Background: a quarter-turn lock on a cabinet door turns an arm behind the door post. The arm must catch the door while its foam still holds it off, then pull it home.

Distances are from the lock's axis, and depths from the door's outer face when shut.
- The post begins 50 mm to the side, with a 3 mm corner radius. Its back is 50 mm deep.
- The side wall is 94.8 mm away.
- The lock's spindle has a shoulder 50.5 mm deep, then an 8 mm square, 6.4 mm long, with an M5 screw and washer on its end.
- Uncompressed foam holds the door 4.5 mm open.
- Pull at the post: 200 N.
- When open, the arm stands upright and must pass a frame edge 30 mm to the side.
- Humid air; 180 a year.

The arm has to start behind a post that is 4.5 mm too far back, so its tip needs a ramp. I bend the last 32 mm away from the post by 6 mm. With the 0.5 mm running gap the tip catches a door up to 6.5 mm open, and the flat part then holds it.

The flat reaches 54 mm from the axis, just past the post's rounded corner. The whole arm reaches 88 mm and clears the side wall. It is 22 mm wide, so when upright it takes 11 mm of the 30 mm available.

S235 plate 6.35 mm thick fills the spindle's square. The weakest section is at the 8.2 mm square hole: 200 N x 53 mm = 10,600 N mm on (22 - 8.2) x 6.35² / 6 = 93 mm³, or 114 MPa.

The blank is laser cut and bent once. Tumbling takes off the edges that would scrape the post's paint, and zinc plating protects it.

CAD program (FreeCAD, mm):

```python
"""Latch cam."""

import math
import FreeCAD as App
import Part
from FreeCAD import Vector

PLATE = 6.35
CAM_L, CAM_W, CAM_RAMP = 56, 22, (32, 6)


def make_latch_cam():
    """Its bent tip runs up behind the post, and draws the door onto its seal. The lock's axis is x = y = 0, and the post lies toward -x.
    z = 0 is the back of the flat, 56.85 deep from the door's outer face, and z points out toward the door."""
    (run, rise), h = CAM_RAMP, CAM_W / 2
    r = 11  # inner radius
    turn = math.atan2(rise, run)
    back = (r + PLATE) * math.tan(turn / 2)
    centre = Vector(-CAM_L + back, -h, -r)

    def on_bend(radius, angle):
        return centre + Vector(-radius * math.sin(angle), 0, radius * math.cos(angle))

    def bend(radius):
        return Part.Arc(*[on_bend(radius, a) for a in (0, turn / 2, turn)]).toShape()

    def line(a, b):
        return Part.LineSegment(a, b).toShape()

    top, bottom = Vector(h, -h, PLATE), Vector(h, -h, 0)
    tip_top = Vector(-CAM_L - run, -h, PLATE - rise)
    tip_bottom = tip_top + Vector(PLATE * math.sin(turn), 0, -PLATE * math.cos(turn))
    outline = Part.Wire([
        line(top, on_bend(r + PLATE, 0)),
        bend(r + PLATE),
        line(on_bend(r + PLATE, turn), tip_top),
        line(tip_top, tip_bottom),
        line(tip_bottom, on_bend(r, turn)),
        bend(r),
        line(on_bend(r, 0), bottom),
        line(bottom, top),
    ])
    cam = Part.Face(outline).extrude(Vector(0, CAM_W, 0))

    hole = Part.makeBox(8.2, 8.2, PLATE + 2, Vector(-4.1, -4.1, -1))
    upright = [e for e in hole.Edges if e.BoundBox.ZLength > PLATE]
    hole = hole.makeFillet(0.5, upright)
    return cam.cut(hole)


result = make_latch_cam()
Part.show(result)
```
